Holding a plug-in supply in its bay is the job of this part, 50,000 a year, and one thumb at y 316 must free it with 15 N at most, within 5 mm (x inwards from the case's side face, y from the connector end, z up). The bay wall lies 0–0.8 mm outside that face and has a slot 16 mm high, centred at z 20.5, from y 228 to 264.5, to be overlapped by at least 2 mm. The case wall is 1 mm thick, with rivet holes at y 178, z 13 and 28, and a window 15 mm high from y 190 outwards; a fixed finger at y 299.6 bears on the part's outer face at x 0, the front panel stops its inner face at x 8.1, and a thumb cap slides onto its end with a slot 8.2 x 0.9 mm and a barb 3.6 mm wide at y 317.7–319.5.

One strip can be spring, catch and lever at once. It is 0.8 mm stainless 304, 14 mm wide, from a progressive die. Its 25 mm wide foot is riveted inside the wall; at y 191.5 it steps out through the window and lies flush.

A 10° ramp lets the bay press it in. The catch is 3.3 mm proud, so 2.5 mm still overlaps at full play; bends of one thickness leave 0.9 mm of that face flat.

The ramp's foot and the step are bent 13° and 5° further than they sit, which presses the strip on its finger with 5 N and stops rattle. It frees at about 5.4 N. The price is travel: up to 8.1 mm at the thumb, which misses the 5 mm asked.

At the stop the root sees 5.7 N x 125 mm / 1.49 mm³ = 480 MPa. That calls for half-hard strip, with a yield near 760; annealed it would stay bent. The end narrows to an 8 mm tang with a window for the cap's barb.

The model, in CadQuery:

```python
"""Latch."""

from math import radians, tan
import cadquery as cq

L = 300
H = 41
THIN, THICK = 0.8, 1.0  # cover, faceplate and latch; base and handle
INSIDE = THIN + THICK
RIVET, RIVET_HEAD = 2.6, 3.8  # the hole, which a rivet of 2.5 swells to fill
LATCH_Z = 20.5
LATCH_W = 14
LATCH_START = 173
FOOT_W, FOOT_TAPER, FOOT_EDGE = 25, (182, 189), 5  # its wide foot lies on the inside of the wall
LATCH_RIVETS = [(LATCH_START + FOOT_EDGE, LATCH_Z + side * (FOOT_W / 2 - FOOT_EDGE)) for side in (-1, 1)]
CATCH_Y = (230, 264)
CATCH_OUT = 3.3
RAMP = 10
STEP_Y, STEP_ANGLE = 191.5, 25  # the strip steps out into the wall's window here, and lies flush
CAP_H = 12
TANG_W, TANG_Y = 8, (308, 321.9)
SNAP_Y = (312.5, 319.5)
SNAP_W = 4
Z = cq.Vector(0, 0, 1)


def outline(corners):
    """A closed outline. A third number rounds its corner."""
    sketch = cq.Sketch().face(cq.Wire.makePolygon([cq.Vector(c[0], c[1], 0) for c in corners], close=True))
    for u, v, r in (c for c in corners if len(c) == 3):
        sketch = sketch.vertices(cq.selectors.NearestToPointSelector((u, v, 0))).fillet(r).reset()
    return sketch


def folded(path, t):
    """The section of a strip that lies t thick to the right of a path, and is bent at an inside radius of t."""
    rights = [(cq.Vector(*b) - cq.Vector(*a)).normalized().cross(Z) for a, b in zip(path, path[1:])]
    near, far = [], []
    for at, before, after in zip(path, [rights[0], *rights], [*rights, rights[-1]]):
        across = cq.Vector(*at) + (before + after) * (t / (1 + before.dot(after)))
        turn = before.cross(after).z
        near.append((*at, t if turn > 0 else 2 * t) if turn else at)
        far.append((across.x, across.y, 2 * t if turn > 0 else t) if turn else (across.x, across.y))
    return near + far[::-1]


def about_latch(upper):
    """An outline on the side wall, from its upper half."""
    return [(y, LATCH_Z + z, *r) for y, z, *r in upper] + [(y, LATCH_Z - z, *r) for y, z, *r in upper[::-1]]


def make_latch():
    """The whole width of the strip rises in a long ramp to the catch, and drops back square."""
    (foot, back), (neck, end) = CATCH_Y, TANG_Y
    crest, flush = foot + CATCH_OUT / tan(radians(RAMP)), STEP_Y + THICK / tan(radians(STEP_ANGLE))
    section = outline(folded([(THICK, LATCH_START), (THICK, STEP_Y), (0, flush), (0, foot),
                              (-CATCH_OUT, crest), (-CATCH_OUT, back), (0, back), (0, end)], THIN))
    side = outline(about_latch([(LATCH_START, FOOT_W / 2, 1), (FOOT_TAPER[0], FOOT_W / 2, 2), (FOOT_TAPER[1], LATCH_W / 2, 5),
                                (L + 0.5, LATCH_W / 2, 0.5), (L + 1.5, CAP_H / 2, 0.5), (neck, CAP_H / 2, 0.5),
                                (neck, TANG_W / 2, 0.5), (end, TANG_W / 2, 1)]))
    snap = outline(about_latch([(SNAP_Y[1] - 2.5, SNAP_W / 2 + 0.2, 0.4), (SNAP_Y[1] + 0.1, SNAP_W / 2 + 0.2, 0.4)]))

    latch = (
        cq.Workplane("XY").placeSketch(section).extrude(H)
        .intersect(cq.Workplane("YZ", origin=(-CATCH_OUT, 0, 0)).placeSketch(side).extrude(CATCH_OUT + INSIDE))
        .cut(cq.Workplane("YZ").placeSketch(snap).extrude(THIN))
    )
    return (
        latch.copyWorkplane(cq.Workplane("YZ", origin=(INSIDE, 0, 0)))
        .pushPoints(LATCH_RIVETS)
        .cskHole(RIVET, RIVET_HEAD, 90)
    )


result = make_latch()
```
